This gear takes the motor's turning to the hollow input spool of a robot's base reducer.

- Pinion: 28 teeth, module 2, 20° pressure angle, at 110 mm centre distance. Its teeth reach from 1 mm below the spool's face to 17 mm above it.
- Spool: an 80 mm spigot, 8 mm high, above a 108 mm flange face (the datum), with six M6 threads on a 96 mm circle. Above the spigot the spool narrows.
- A ball bearing of 85 mm outside diameter sits on the spool from 21 mm up.
- Grease chamber: 176 mm bore, with its roof 18 mm above the datum.
- Torque on the gear: 14 N m steady, 42 N m at a start; about 1,030 rpm, both ways.
- Little lash, kept over years of two-shift work.
- 300 a year.

A centre distance of 110 mm at module 2 needs 110 teeth in all, so this gear has 82 and measures 168 mm over its tips, 4 mm clear of the chamber.

The start puts 42 / 0.082 = 512 N on the teeth. Over a 16 mm face that is light, so wear decides the material: 16MnCr5, hobbed and case-hardened, so that the lash stays as set. Each tooth is 0.1 mm thin at the pitch circle for running clearance. The bore is ground after hardening, because it centres the teeth on the spigot.

Only the rim needs the full 16 mm. Inside 140 mm I turn the upper half away, leaving an 8 mm web as high as the spigot. The six M6 heads lie in this recess, below the rim's top face and clear of the bearing. The rim keeps 9.5 mm under the tooth roots.

CAD program (build123d, mm):

```python
"""Centre gear."""

import math
from typing import NamedTuple
from build123d import *

FLOOR = Location()
PITCH = {3: 0.5, 4: 0.7, 5: 0.8, 6: 1, 8: 1.25, 10: 1.5, 12: 1.75}
CLEARANCE = {3: 3.4, 4: 4.5, 5: 5.5, 6: 6.6, 8: 9, 10: 11, 12: 13.5}
HEAD = {3: 5.5, 4: 7, 5: 8.5, 6: 10, 8: 13, 10: 16, 12: 18}  # ISO 4762
LEAD = 0.5  # lead-in chamfers


def on_z(z, way=1, x=0, y=0):
    return Plane((x, y, z), x_dir=(1, 0, 0), z_dir=(0, 0, way))


def spun(plane, angle):
    return Plane(plane.location * Rot(0, 0, angle))


def polar(radius, angle):
    return radius * math.cos(math.radians(angle)), radius * math.sin(math.radians(angle))


def circle_of(count, diameter, first=0.0):
    return [polar(diameter / 2, first + 360 * k / count) for k in range(count)]


class Screws(NamedTuple):
    """Like screws on one joint face. The threads lie under the face, and the heads bear at grip above it."""
    face: Plane
    points: list
    d: int
    length: float
    grip: float
    through: float = 0  # thickness of a wall that is tapped right through
    passage: float = 0  # depth from the face of a grease way that runs on behind the thread, which is then fine

    @property
    def pitch(self):
        return 1 if self.passage else PITCH[self.d]

    @property
    def thread_depth(self):
        return self.through or math.ceil(self.length - self.grip + 1.5 * self.pitch)

    @property
    def drill_depth(self):
        return self.passage or self.thread_depth + 3 * self.pitch

    def seen_from(self, plane):
        """The same screws in the coordinates of a piece that stands on that plane."""
        return self._replace(face=Plane(plane.location.inverse() * self.face.location))

    def places(self, height=0.0):
        return [self.face.location * Pos(x, y, height) for x, y in self.points]

    def heads(self, frame=FLOOR):
        return [frame * place for place in self.places(self.grip)]


class Round(NamedTuple):
    """A turned piece along z from start: (diameter, up to z) for each step of its outside and of its bore."""
    outside: list
    inside: list = ()
    start: float = 0
    edge: float = LEAD
    nose: float = 0  # length of the far end's chamfer, where it enters a lip seal

    def contour(self, steps, way):
        """(radius, z) along the outside (way 1) or the bore (way -1), with every outer corner chamfered."""
        points, low = [], self.start
        for k, (diameter, high) in enumerate(steps):
            r = diameter / 2
            first, last = (self.edge if not 0 <= j < len(steps) or way * (r - steps[j][0] / 2) > 1.5 * self.edge else 0 for j in (k - 1, k + 1))
            run = self.nose if self.nose and way > 0 and high == self.end else last
            points += [(r - way * first, low), (r, low + first), (r, high - run), (r - way * last, high)]
            low = high
        return list(dict.fromkeys(points))

    @property
    def end(self):
        return self.outside[-1][1]


J1_SEAT = 156
J1_LENGTH = 68
GEAR_MODULE = 2
WHEEL_TEETH = 82
BACKLASH = 0.1
GEAR_Z, GEAR_WIDTH = J1_SEAT + J1_LENGTH + 3, 16
GEAR_SCREWS = Screws(spun(on_z(GEAR_Z), 180 / WHEEL_TEETH), circle_of(6, 96), 6, 16, 8)
CENTRE_GEAR = Round([(GEAR_MODULE * (WHEEL_TEETH + 2), GEAR_WIDTH)], [(80, GEAR_SCREWS.grip), (140, GEAR_WIDTH)])
ADD, CUT, KEEP = Mode.ADD, Mode.SUBTRACT, Mode.INTERSECT


def outline(points, radius=0.0):
    """A polygon as a face, with rounded corners if a radius is given."""
    face = Face(Wire.make_polygon([(x, y, 0) for x, y in points]))
    return face.fillet_2d(radius, face.vertices()) if radius else face


def turned(profile, plane=Plane.XY, mode=ADD):
    """Revolves (radius, height) points about the plane's normal; a third number rounds that corner."""
    face = outline([p[:2] for p in profile])
    for r, h, radius in (p for p in profile if len(p) == 3):
        face = face.fillet_2d(radius, [face.vertices().sort_by_distance((r, h, 0))[0]])
    return revolve(plane.location * Rot(90, 0, 0) * face, Axis(plane.origin, plane.z_dir), mode=mode)


def rod(diameter, low, high, plane=Plane.XY, mode=ADD, at=((0, 0),)):
    return add([Solid.make_cylinder(diameter / 2, high - low, Plane(plane.location * Pos(x, y, low))) for x, y in at], mode=mode)


def prism(face, low, high, plane=Plane.XY, mode=ADD):
    return extrude(plane.offset(low).location * face, high - low, dir=plane.z_dir, mode=mode)


def clear(screws, counterbore=0.0):
    """Clearance holes, with counterbores of that depth for the heads."""
    rod(CLEARANCE[screws.d], 0, screws.grip, screws.face, CUT, screws.points)
    if counterbore:
        rod(HEAD[screws.d] + 1, screws.grip, screws.grip + counterbore, screws.face, CUT, screws.points)


def turn(piece, plane=Plane.XY):
    hole = piece.contour(piece.inside, -1)[::-1] if piece.inside else [(0, piece.end), (0, piece.start)]
    turned(piece.contour(piece.outside, 1) + hole, plane)


def flank(module, teeth, backlash):
    """Radius and half the tooth's angle at the foot, the pitch circle and the tip of a 20 degree involute."""
    pitch = module * teeth / 2
    base = pitch * math.cos(math.radians(20))
    roll = lambda r: math.tan(math.acos(base / r)) - math.acos(base / r)
    return [(r, math.degrees((math.pi * module / 2 - backlash) / (2 * pitch) + roll(pitch) - roll(r))) for r in (max(base, pitch - 1.25 * module), pitch, pitch + module)]


def gear_outline(teeth):
    """A spur gear with a tooth on +x."""
    points, root, edges = flank(GEAR_MODULE, teeth, BACKLASH), GEAR_MODULE * (teeth / 2 - 1.25), []
    for middle in (360 * k / teeth for k in range(teeth)):
        up, down = ([polar(r, middle + side * a) for r, a in points] for side in (-1, 1))
        gap = [down[0], polar(root, middle + points[0][1]), polar(root, middle + 360 / teeth - points[0][1]), polar(points[0][0], middle + 360 / teeth - points[0][1])]
        edges += [Edge.make_three_point_arc(*up), Edge.make_line(up[2], down[2]), Edge.make_three_point_arc(*down[::-1])]
        edges += [Edge.make_line(a, b) for a, b in zip(gap, gap[1:]) if math.dist(a, b) > 0.01]
    return Face(Wire(edges))


with BuildPart() as gear:
    turn(CENTRE_GEAR)
    prism(gear_outline(WHEEL_TEETH), 0, GEAR_WIDTH, mode=KEEP)
    clear(GEAR_SCREWS._replace(face=Plane.XY))

result = gear.part
```
